- Closes the battery bay under a toy quadcopter and carries the cell: 8 g, about 8 N in a 1 m drop.
- Datum: middle of the bay's rim; y forward, z up into the bay, mm. The floor is at z −6.6.
- Rim: 27.3 × 47.3 outside; side walls' inner faces at x ±12.85.
- Front ledge: 6 wide, y 21.1 to 23.1, z 0 to 0.8. Above it the front wall's inner face is at y 22.55.
- Rear: a threaded M1.6 insert at (0, −21), mouth at z 3.4, above a notch 5.9 wide in the wall.
- The cell's rear end is at y −18.3.
- Safety rules: opened only with a tool, and the screw stays with this part. The bought screw has a 3 × 0.8 head, a neck 1.2 across and 3.5 long, then 2 of thread. Its clip is 3.25 across.
- Opened for every charge.

One screw should do, since the owner turns it at every charge. A hook at the front slides 1.15 over the ledge with 0.15 of play, and the screw closes the rear.

The plate is PP, 0.8 thick, with its underside 5.8 above the floor. A slot under the hook lets the mould's steel reach the hook's lower face, so no side core is needed. Low ribs at x ±12.1 guide it between the side walls.

At the rear a boss 5.6 wide fills the notch and rises 3.4 to meet the insert's surround, so the screw pulls against the boss's walls and does not bend the plate. The head sinks flush. Above it 0.8 of floor lies between head and clip. The clip goes in from the boss's open side and keeps the screw in the door once its thread has left the insert.

A wall about 0.85 thick stays between that pocket and the cell, because a steel clip must never rub on a lithium pouch.

The part in build123d (millimetres):

```python
"""Battery door. Here z is counted from the floor, so the bay's rim lies at z 6.6."""

import functools
import math
from build123d import *

SIDES = (1, -1)
DRAFT = 1
WALL = 0.8
TRAY_Z = 16
TRAY_W, TRAY_L, TRAY_R = 27, 47, 4
PAN_Z = 6.6
DOOR_Z = PAN_Z - WALL
CELL = (20.5, 32, 7.5)
CELL_Y = -2.3
CELL_REAR = CELL_Y - CELL[1] / 2
RIB_Z = 10
DOOR_SCREW, DOOR_BOSS_W = (0, -21), 5.6
DOOR_HEAD_H = 0.8
DOOR_CLEAR_D, DOOR_HEAD_ROOM_D, DOOR_HEAD_Z = 1.8, 3.3, DOOR_Z + DOOR_HEAD_H
E_CLIP_ROOM = 3.4
E_CLIP_Z = DOOR_HEAD_Z + WALL
HOOK_W, HOOK_Y, HOOK_REACH = 5, 21.1, 1.3
PLAY = 0.15


def drafted(plan, z0, z1, angle=DRAFT):
    """A prism that has this plan at z0 and narrows toward z1 by that angle, or widens if the angle is negative."""
    neutral, prisms = Plane((0, 0, z0), z_dir=(0, 0, z1 - z0)), []
    for face in plan.faces():
        prism = Solid.extrude(Pos(0, 0, z0) * face, (0, 0, z1 - z0))
        prisms.append(prism.draft([f for f in prism.faces() if abs(f.normal_at().Z) < 0.5], neutral, angle))
    return prisms


def rounded_plan(size, radius, places=((0, 0),)):
    with BuildSketch() as plan:
        with Locations(*places):
            RectangleRounded(*size, radius)
    return plan.sketch


def block(size, radius, places, z0, z1, angle=DRAFT):
    return drafted(rounded_plan(size, radius, places), z0, z1, angle)


def both_sides(points):
    return [(side * x, y) for side in SIDES for x, y in points]


def hook_slot():
    """The core under the door's hook."""
    return Solid.make_box(HOOK_W + 0.4, HOOK_REACH + 0.1, 2 * WALL + PLAY, Plane((-HOOK_W / 2 - 0.2, HOOK_Y - PLAY, DOOR_Z)))


@functools.cache
def make_battery_door():
    grow = 2 * (TRAY_Z - PAN_Z) * math.tan(math.radians(DRAFT))
    with BuildPart() as door:
        add(block((TRAY_W + grow, TRAY_L + grow), TRAY_R + grow / 2, [(0, 0)], PAN_Z, DOOR_Z, 3))
        fillet(door.faces().sort_by(Axis.Z)[0].edges(), 0.6)
        # The boss that bears on the insert's surround, open toward -x for the screw's clip
        rear, front = -TRAY_L / 2 - 0.1, CELL_REAR - PLAY
        add(block((DOOR_BOSS_W, front - rear), 0.3, [(0, (front + rear) / 2)], PAN_Z, RIB_Z))
        add(block((2 * E_CLIP_ROOM, E_CLIP_ROOM), 1, [(-E_CLIP_ROOM / 2, DOOR_SCREW[1])], E_CLIP_Z, RIB_Z, -DRAFT / 2), mode=Mode.SUBTRACT)
        # Guide ribs and the hook
        add(block((1.2, TRAY_L - 14), 0.2, both_sides([(TRAY_W / 2 - WALL - 0.6, 0)]), PAN_Z, PAN_Z + 1, 2))
        with BuildSketch(Plane.YZ):
            back, under = HOOK_Y - PLAY, PAN_Z + WALL + PLAY
            Polygon((back - WALL, PAN_Z), (back, PAN_Z), (back, under), (back + HOOK_REACH - 0.4, under), (back + HOOK_REACH, under + 0.3),
                    (back + HOOK_REACH, under + WALL), (back - WALL, under + WALL), align=None)
        extrude(amount=HOOK_W / 2, both=True)
        add(hook_slot(), mode=Mode.SUBTRACT)
        with Locations(Pos(*DOOR_SCREW, DOOR_Z) * Rot(180, 0, 0)):
            CounterBoreHole(DOOR_CLEAR_D / 2, DOOR_HEAD_ROOM_D / 2, DOOR_HEAD_Z - DOOR_Z)
    return door.part


result = make_battery_door()
```
